A pointed nut is needed to hold the propeller on each clockwise rotor of a small drone.
- The propeller hub is 15 mm across and may be 7 to 10 mm high. It stands on a flat shoulder.
- From that shoulder rises an M6 × 1 left-hand stud, 18 mm long, threaded over its top 12 mm.
- The nut clamps any hub in that range without bottoming on the stud.
- The propeller pulls up with 14 N and needs up to 0.3 N m, at 7,500 rpm.
- It must run true and offer the air a smooth shape, with no flats.
- Users fit and remove it in the field with a simple pin or key.
- Damp outdoor use; 20 a year.

The stud stands 8 mm out of a 10 mm hub and 11 mm out of a 7 mm one. I therefore tap the nut M6 left-hand to 13 mm, with the core drilled on to 14.5 mm. The thinnest hub can then be clamped with 2 mm of thread to spare.

The nut is turned from 6061-T6, because a round part runs true without further work. Its base is 13 mm across, inside the 15 mm hub. After a short straight land it follows a 20 mm ogive to a 2.5 mm tip radius, 18 mm high in all, with 3.5 mm of solid metal above the bore.

Without flats it needs another hold for tightening. A 2 mm cross hole takes a tommy bar. It sits 13 mm up, so its lower edge is at 12 mm and the bar passes above the stud even with the thinnest hub. Anodising protects it outdoors.

The part in CadQuery (millimetres):

```python
"""Spinner."""

import math
import cadquery as cq

STUD_D = 6
SPINNER_D, SPINNER_H, SPINNER_OGIVE_R, SPINNER_TIP_R = 13, 18, 20, 2.5
SPINNER_BORE_H, SPINNER_THREAD, TOMMY_D, TOMMY_Z = 14.5, 13, 2, 13


def polar(r, angle, centre=(0, 0)):
    return (centre[0] + r * math.cos(math.radians(angle)), centre[1] + r * math.sin(math.radians(angle)))


def spinner_outline():
    """The ogive and the round tip, each as start, middle and end."""
    r, tip_z = SPINNER_D / 2 - SPINNER_OGIVE_R, SPINNER_H - SPINNER_TIP_R
    centre = (r, tip_z - math.sqrt((SPINNER_OGIVE_R - SPINNER_TIP_R) ** 2 - r**2))
    angle = math.degrees(math.atan2(tip_z - centre[1], -centre[0]))
    blend = polar(SPINNER_OGIVE_R, angle, centre)
    return [
        ((SPINNER_D / 2, centre[1]), polar(SPINNER_OGIVE_R, angle / 2, centre), blend),
        (blend, polar(SPINNER_TIP_R, (angle + 90) / 2, (0, tip_z)), (0, SPINNER_H)),
    ]


arcs = spinner_outline()
profile = cq.Workplane("XZ").moveTo(0, 0).lineTo(SPINNER_D / 2, 0).lineTo(*arcs[0][0])
for start, middle, end in arcs:
    profile = profile.threePointArc(middle, end)
spinner = profile.close().revolve(360, (0, 0), (0, 1))

thread = cq.Workplane("XY").circle(STUD_D / 2).extrude(SPINNER_THREAD)  # M6 left-hand
bore = cq.Workplane("XY").circle(STUD_D / 2 - 0.5).extrude(SPINNER_BORE_H)
tommy = cq.Workplane("XZ", origin=(0, 0, TOMMY_Z)).circle(TOMMY_D / 2).extrude(SPINNER_D, both=True)

result = spinner.cut(thread).cut(bore).cut(tommy)
```
